A bright silver trim runs round the tail of a toy drone's hull. It is there for looks and carries no load beyond handling and knocks.

Datum: x right, y to the nose, z up from the belly.

- It lies on the upper shell's sloping ledge: z 21.6 at y -73, rising forward at 3.7°.
- The ledge has four 1.9 mm holes, at (±13, -66.6) and (±24.3, -38).
- On the inside it follows the shell's raised deck, whose edge passes (0, -64), (±20, -51), (±22, -37) and (±19, -27). The trim ends at y -12.
- On the outside it follows the hull's flank, about 50 to 59 mm wide.
- It must not rattle in flight.
- 200,000 a year, in a colour unlike the shell's.

A separate moulding can be sprayed silver without masking the hull. ABS takes paint and glue well, so I mould it in that.

The section is a sloping skin about 1 mm thick, open underneath. It rises from a small bevel at the flank to the deck's edge: nearly 4 mm at the tail, about 2 mm at the front ends. Its underside follows the 3.7° ledge, and the tool parts there, so the joint with the shell hides the parting line.

Four 1.8 mm pegs go 3 mm down into the 1.9 mm holes. They place the rim while the glue sets, and their tapered tips find the holes. The front two run into the sloping skin with their tops 2 mm above the ledge. At that height the two tail pegs would stop up to 0.2 mm short of the skin at their front edge, a slit that the tool can't form, so I carry these two up to 2.4 mm above the ledge. With the pegs fixing the position, the inner edge can stand 0.2 to 0.3 mm clear of the deck, which leaves room for paint.

CAD program (CadQuery, mm):

```python
"""Rim."""

import math
import cadquery as cq

WALL = 1.0
BODY = [(0, -75.2, 120), (24, -71.8, 4), (27.4, -55, 80), (29.4, -33, 35), (25.8, -15, 20), (25.8, 11.2, 2), (32.1, 17.4, 2), (30.8, 66, 14), (0, 74, 70)]
LEDGE_Y, LEDGE_Z, LEDGE_TILT = -73, 21.6, 3.7  # the sloping ledge that carries the rim
RIM_END = -12
BAND = [(0, -64.2, 120), (18.3, -62.6, 3.5), (20.2, -51, 60), (22.4, -37, 14), (19.1, -27, 6)]
BAND_END_X = 21
RIM_TOP_Z, RIM_TOP_TILT = 25.7, 1.9
RIM_PEGS, RIM_PEG = [(13, -66.6), (24.3, -38)], 1.8
RIM_PEG_TOPS = 2.4, 2  # above the ledge, tail and front: each ends within the skin


def whole(half):
    """The closed outline of a symmetric half."""
    return [c for c in half if c[0] or c[2]] + [(-x, y, r) for x, y, r in reversed(half) if x]


def outline(corners, inset=0, z=0):
    """The closed wire through the corners, moved inward by inset, at height z."""
    if sum(a[0] * b[1] - b[0] * a[1] for a, b in zip(corners, corners[1:] + corners[:1])) < 0:
        corners = corners[::-1]
    points, bends = [cq.Vector(x, y, 0) for x, y, _ in corners], []
    for k, p in enumerate(points):
        come, go = (p - points[k - 1]).normalized(), (points[(k + 1) % len(points)] - p).normalized()
        turn, middle = math.atan2(come.cross(go).z, come.dot(go)), cq.Vector(0, 0, 1).cross(come + go).normalized()
        p, side = p + middle * (inset / math.cos(turn / 2)), math.copysign(1, turn)
        r = corners[k][2] and max(corners[k][2] - side * inset, 0.2)
        reach = r * math.tan(abs(turn) / 2)
        bends.append((p - come * reach, p + middle * (side * r * (1 / math.cos(turn / 2) - 1)), p + go * reach, r))
    start = bends[-1][2]
    path = cq.Workplane("XY", origin=(0, 0, z)).moveTo(start.x, start.y)
    for a, b, c, r in bends:
        path = path.lineTo(a.x, a.y)
        if r:
            path = path.threePointArc((b.x, b.y), (c.x, c.y))
    return path.close()


def ledge_z(y):
    return LEDGE_Z + (y - LEDGE_Y) * math.tan(math.radians(LEDGE_TILT))


def under_ledge():
    return (
        cq.Workplane("YZ")
        .polyline([(-100, 0), (100, 0), (100, ledge_z(100)), (-100, ledge_z(-100))])
        .close()
        .extrude(80, both=True)
    )


PLATEAU = whole(BAND + [(BAND_END_X, RIM_END, 0), (45, RIM_END, 0), (45, 90, 0), (0, 90, 0)])


def rim_form(w):
    """The rim's outside (w = 0), or what lies w inside it, before its middle is cut out."""
    outer, inner = whole(BODY[:5] + [(BODY[5][0], 0, 0), (0, 0, 0)]), whole(BAND + [(BAND_END_X + 1.5, 0, 0), (0, 0, 0)])

    def sloping(corners, inset, z, tilt):
        place = cq.Location((0, LEDGE_Y, z), (tilt, 0, 0)) * cq.Location((0, -LEDGE_Y, 0))
        return outline(corners, inset).val().moved(place)

    edge = [(-0.1, -2), (-0.1, 0.5), (0.8, 1.4)] if not w else [(w, -2), (w, 1.3 - 1.1 * w)]
    sections = [sloping(outer, inset, LEDGE_Z + lift, LEDGE_TILT) for inset, lift in edge]
    sections.append(sloping(inner, w - 0.8, RIM_TOP_Z - 0.8 * w, RIM_TOP_TILT))
    return cq.Workplane(obj=cq.Solid.makeLoft(sections, True))


def make_rim():
    rim = (
        rim_form(0)
        .cut(rim_form(WALL))
        .cut(outline(PLATEAU, -0.22, 18).extrude(12))
        .cut(under_ledge())
    )
    for (x, y), top in zip(RIM_PEGS, RIM_PEG_TOPS):
        z = ledge_z(y)
        peg = (
            cq.Workplane("XZ")
            .polyline([(0, z - 3), ((RIM_PEG - 0.5) / 2, z - 3), (RIM_PEG / 2, z - 2.6), (RIM_PEG / 2, z + top), (0, z + top)])
            .close()
            .revolve(360, (0, 0, 0), (0, 1, 0))
        )
        for side in (-1, 1):
            rim = rim.union(peg.translate((side * x, y, 0)))
    return rim


result = make_rim()
```
